- Clamps the outer rings of a ball screw's fixed bearings. Two kinds of axis use it, one in each: 12,000 a year.
- Datum: the floor of the coupling chamber, with the screw's axis as centre.
- The chamber is 44 mm across. In its floor is a 28 mm seat, 18 deep, with two bearings 28 x 8 against its shoulder. Round the seat are four M4 threads, 9 deep, on a 35.5 mm circle, at 45 degrees to the vertical.
- Outer rings: faces from 23.2 to 28 mm across. Inner rings: up to 17.1 mm across; they turn and must not be touched.
- A locknut's 16 mm nose passes through to the inner rings. Its hexagon, 25 mm over the corners, turns outside, starting 5 mm above the floor.
- Screw thrust either way of up to 900 N at work, and about 3 kN in a run into an end stop; toward the motor it all comes onto this part.
- It must clamp for certain, whatever the depth tolerances.

The bearings fill 16 of the seat's 18 mm, so something must reach 2 mm down to press them. A spigot 3 long does it. At nominal sizes the flange then stays 1 mm off the chamber floor, and the screws' force goes into the rings and nowhere else.

The worst tolerances set that gap. The seat can be 0.2 mm too deep, the spigot 0.1 short and each of the paired bearings 0.25 narrow: 0.8 in all, so 0.2 mm is left at worst. With a 2.5 mm spigot the gap would be only 0.5, and the flange could land on the floor with the rings still 0.3 mm loose.

The spigot is 27.94 across and opened out to 23 inside, so it meets only the outer rings. The 17 mm bore gives the locknut's nose 0.5 mm all round. The flange is 3.5 thick, and its face ends 0.5 mm short of the turning hexagon; at 4 thick it would touch.

Four M4 screws on a 35.5 mm circle share 3 kN at worst, about 750 N each. Their 7 mm heads fit between the hexagon and the flange's 43 mm edge.

I turn it from C45, with spigot, clamping face and bores in one chucking, so that it presses square; then it is drilled and blackened.

CAD program (OpenSCAD, mm):

```openscad
// Bearing retainer. z = 0 is the flange's inner face, 1 mm outside the chamber floor; z points into the bearing seat.

$fn = 96;
eps = 0.01;

CLEARANCE = 4.5; // M4
EDGE = 0.5; // lead-ins and broken edges
FIXED_BEARING = [12, 28, 8]; // 7001: bore, outside, width; a matched pair, face to face, preloaded when clamped
SEAT_D = FIXED_BEARING[1];
BEARING_W = FIXED_BEARING[2];
SEAT_DEPTH = 18;
SHOULDER_D = 23;
RETAINER_D = 43;
RETAINER_T = 3.5;
RETAINER_BORE = 17;
RETAINER_PCD = 35.5;
RETAINER_GAP = 1; // the flange stays off the housing, even with depths 0.8 out, so the spigot clamps the outer rings
RETAINER_SPIGOT_D = SEAT_D - 0.06;
RETAINER_SPIGOT_L = SEAT_DEPTH - 2 * BEARING_W + RETAINER_GAP;

// Four places on a pitch circle, at 45 degrees.
module square_on(pcd) {
    for (a = [45:90:315])
        rotate([0, 0, a])
            translate([pcd / 2, 0, 0])
                children();
}

// A solid of revolution about z: flange, spigot and stepped bore.
module turned() {
    rotate_extrude()
        polygon([
            [RETAINER_BORE / 2, -RETAINER_T],
            [RETAINER_D / 2 - EDGE, -RETAINER_T],
            [RETAINER_D / 2, -RETAINER_T + EDGE],
            [RETAINER_D / 2, 0],
            [RETAINER_SPIGOT_D / 2, 0],
            [RETAINER_SPIGOT_D / 2, RETAINER_SPIGOT_L - EDGE],
            [RETAINER_SPIGOT_D / 2 - EDGE, RETAINER_SPIGOT_L],
            [SHOULDER_D / 2, RETAINER_SPIGOT_L],
            [SHOULDER_D / 2, 0],
            [RETAINER_BORE / 2, 0]
        ]);
}

difference() {
    turned();
    square_on(RETAINER_PCD)
        translate([0, 0, -RETAINER_T - eps])
            cylinder(d = CLEARANCE, h = RETAINER_T + 2 * eps);
}
```
